The joint between a screw cap and a media bottle needs a seal that travels with the cap. Heights are from the bottle's rim, with the cap tight.

The rim is 43.8 mm inside and 47.5 mm outside, with 0.5 mm rounded edges. The cap's flat seat lies 3.3 mm above it, between an outer wall of 49.4 mm and an inner wall of 40 mm. The inner wall comes down only 1.2 mm from the seat; below it the space is open inward. A bead narrows the outer wall to 48.2 mm, starting 0.7 mm below the rim.

The cap turns as it closes, and hand torque of 2.9 N m allows about 170 N on the seal; the capping machine reaches 250 N, at the cap's rated 4.3 N m. It must hold 0.14 bar from -40 to 70 °C, survive gamma sterilising, touch culture media safely and stay in the loose cap without glue. Quantity: 100,000 a year.

With only 170 N to squeeze it, and -40 °C to seal at, the ring is soft silicone of 30 Shore A, compression moulded.

It is 4 mm thick in a 3.3 mm gap, so it is squeezed by 0.7 mm, or 17.5%. Its free height also fills the seat down to the bead. The sealing part is 49 mm outside and 41 mm inside, which reaches past the rim by 0.75 and 1.4 mm. It starts 0.2 mm clear of the outer wall and is open on the inside, because silicone needs somewhere to bulge; fully enclosed, it would be far too stiff for a hand.

Retention is left to that bead and to a foot 0.8 mm high, shorter than the inner wall. At 49.6 by 39.7 mm it is 4.95 mm wide in a 4.7 mm groove, and the pinch holds it without glue. The mould parts round the foot, so no flash lies on either sealing face. Edges are rounded by 0.3 mm.

The part in FreeCAD (millimetres):

```python
"""Gasket. Its sealing face lies on z = 0."""

import math

import FreeCAD as App
import Part
from FreeCAD import Vector

SEAT_D = 49.4
SPIGOT_D = 40
GASKET_D, GASKET_BORE, GASKET_T, GASKET_R = 49, 41, 4, 0.3
FOOT_D, FOOT_BORE, FOOT_T, FOOT_BLEND = SEAT_D + 0.2, SPIGOT_D - 0.3, 0.8, 0.5  # 5% wider than its groove

foot, waist = GASKET_T - FOOT_T, GASKET_T - FOOT_T - FOOT_BLEND
inner, outer = ([Vector(d / 2, 0, 0), Vector(d / 2, 0, waist),
                 Vector(foot_d / 2, 0, foot), Vector(foot_d / 2, 0, GASKET_T)]
                for d, foot_d in ((GASKET_BORE, FOOT_BORE), (GASKET_D, FOOT_D)))
points = outer + inner[::-1]

# Start, middle and end of the arc that rounds each corner
arcs = []
for before, corner, after in zip(points[-1:] + points[:-1], points, points[1:] + points[:1]):
    u = (before - corner).normalize()
    v = (after - corner).normalize()
    half = u.getAngle(v) / 2
    setback = GASKET_R / math.tan(half)
    to_middle = GASKET_R / math.sin(half) - GASKET_R
    arcs.append((corner + u * setback,
                 corner + (u + v).normalize() * to_middle,
                 corner + v * setback))

edges = []
for arc, following in zip(arcs, arcs[1:] + arcs[:1]):
    edges.append(Part.Arc(*arc).toShape())
    edges.append(Part.LineSegment(arc[2], following[0]).toShape())

side = Part.Face(Part.Wire(edges))
gasket = side.revolve(Vector(0, 0, 0), Vector(0, 0, 1), 360)

result = gasket
Part.show(result)
```
